Half a million robot vacuums a year need a right-hand tyre that grips wet tile, pulls on carpet and climbs door sills without drumming on hard floors. It sits on an ABS rim 20 mm wide, 58.8 mm in diameter at mid-width and 58.45 at the sides, with a 0.3 mm chamfer at each edge and six keys round the middle, each 40° long, 3 mm wide and 0.8 high with sides leaning 2°. The axle runs 35 mm above the floor inside a fender that comes as near as 36.1 mm to the axle; the tyre carries 18 N, 54 N when it drops off a sill, and must pass on up to 18 N of pull without creeping round the rim.

Grip and a firm hold on the rim both point to TPE, 55 Shore A, moulded over the finished hub. It bonds to the ABS, and the keys take the pull if the bond tires: 0.63 N m over six key ends of 0.8 × 3 mm is only about 1.5 MPa.

At 35 mm radius the tyre clears the fender by 1.1 mm. Lugs 2 mm high bite on carpet and sill edges. One row would drum, so there are two rows of 18, half a pitch apart. Each lug is 6.5 mm long at the top and the gap beside it 5.7 mm, so the other row always bridges the gap.

Two L-shaped cavities under each lug, 4.5 mm deep from the side, let it give under a light robot. They open sideways and draw straight from a mould that parts between the rows. Fine grooves, 0.25 mm deep, cross the lug tops.

CAD program (CadQuery, mm):

```python
"""Tyre."""

import math
import cadquery as cq


def polar(radius, angle):
    return (radius * math.cos(math.radians(angle)), radius * math.sin(math.radians(angle)))


def lean(height, angle):
    return height * math.tan(math.radians(angle))


DRAFT = 1.0
LEAD_IN = 0.3
TYRE_R, ROOT_R, RIM_R = 35, 33, 29.4
TYRE_WIDTH = 20
LUGS = 18
LUG_TOP = 6.5
LUG_FOOT = 7.9
SIPES, SIPE_PITCH, SIPE_DEPTH = 4, 1.3, 0.25
CAVITY_R, CAVITY_WIDTH, CAVITY_LENGTH, CAVITY_HEIGHT, CAVITY_WEB = 30.5, 1.2, 3.1, 2.6, 1.2
CAVITY_DEPTH = 4.5
KEYS, KEY_ARC, KEY_HEIGHT, KEY_WIDTH = 6, 40, 0.8, 3  # they lock the tyre to the rim


def level(z):
    return cq.Workplane("XY", origin=(0, 0, z))


def arc(radius, start, end):
    """The middle and the end of an arc about the z axis."""
    return polar(radius, (start + end) / 2), polar(radius, end)


def tread_row(turn):
    """One row of lugs, each with fine grooves in its top."""
    top, foot = math.degrees(LUG_TOP / TYRE_R) / 2, math.degrees(LUG_FOOT / ROOT_R) / 2
    sipe, step = math.degrees(SIPE_DEPTH / TYRE_R), 360 / LUGS
    sipes = [math.degrees(SIPE_PITCH / TYRE_R) * (k - (SIPES - 1) / 2) for k in range(SIPES)]
    row = level(-TYRE_WIDTH / 2).moveTo(*polar(ROOT_R, turn - foot))
    for k in range(LUGS):
        lug = turn + k * step
        start = lug - top
        row = row.lineTo(*polar(TYRE_R, start))
        for a in (lug + s for s in sipes):
            row = (
                row.threePointArc(*arc(TYRE_R, start, a - sipe))
                .lineTo(*polar(TYRE_R - SIPE_DEPTH, a))
                .lineTo(*polar(TYRE_R, a + sipe))
            )
            start = a + sipe
        row = (
            row.threePointArc(*arc(TYRE_R, start, lug + top))
            .lineTo(*polar(ROOT_R, lug + foot))
            .threePointArc(*arc(ROOT_R, lug + foot, lug + step - foot))
        )
    return row.close()


def cavities(turn, z, depth):
    """Two L-shaped cavities under each lug, back to back."""
    near, far, drop = CAVITY_WEB / 2, CAVITY_WEB / 2 + CAVITY_LENGTH, 0.2
    knee = (CAVITY_R + CAVITY_WIDTH, near + CAVITY_WIDTH + 0.2)
    pair = (
        cq.Workplane("XY")
        .polyline([
            (CAVITY_R, near),
            (CAVITY_R + CAVITY_HEIGHT, near),
            (CAVITY_R + CAVITY_HEIGHT, near + CAVITY_WIDTH),
            knee,
            (knee[0] - drop, far),
            (CAVITY_R - drop, far),
        ])
        .close()
        .extrude(depth)
        .edges("|Z")
        .fillet(0.45)
        .mirror("XZ", union=True)
        .val()
    )
    return level(z).polarArray(0, turn, 360, LUGS).eachpoint(lambda loc: pair.moved(loc), True)


def rim_keys():
    """The keys narrow both ways from the tyre's middle."""
    inner, outer, half = RIM_R - 1, RIM_R + KEY_HEIGHT, KEY_ARC / 2
    key = (
        cq.Workplane("XY")
        .moveTo(*polar(outer, -half))
        .threePointArc(*arc(outer, -half, half))
        .lineTo(*polar(inner, half))
        .threePointArc(*arc(inner, half, -half))
        .close()
        .extrude(KEY_WIDTH / 2, taper=2 * DRAFT)
        .mirror("XY", union=True)
        .val()
    )
    return level(-TYRE_WIDTH / 2).polarArray(0, 0, 360, KEYS).eachpoint(lambda loc: key.moved(loc), True)


def rim():
    """The rim's outside, which drafts both ways from its middle."""
    edge = RIM_R - lean(TYRE_WIDTH / 2, DRAFT)
    return (
        cq.Workplane("XZ")
        .polyline([
            (0, 0),
            (edge, 0),
            (edge, -LEAD_IN),
            (RIM_R, -TYRE_WIDTH / 2),
            (edge, LEAD_IN - TYRE_WIDTH),
            (edge, -TYRE_WIDTH),
            (0, -TYRE_WIDTH),
        ])
        .close()
        .revolve(360, (0, 0), (0, 1))
    )


stagger = 180 / LUGS
result = (
    tread_row(0).extrude(TYRE_WIDTH / 2)
    .union(tread_row(stagger).extrude(-TYRE_WIDTH / 2))
    .cut(rim())
    .cut(rim_keys())
    .cut(cavities(0, 0, -CAVITY_DEPTH))
    .cut(cavities(stagger, -TYRE_WIDTH, CAVITY_DEPTH))
)
```
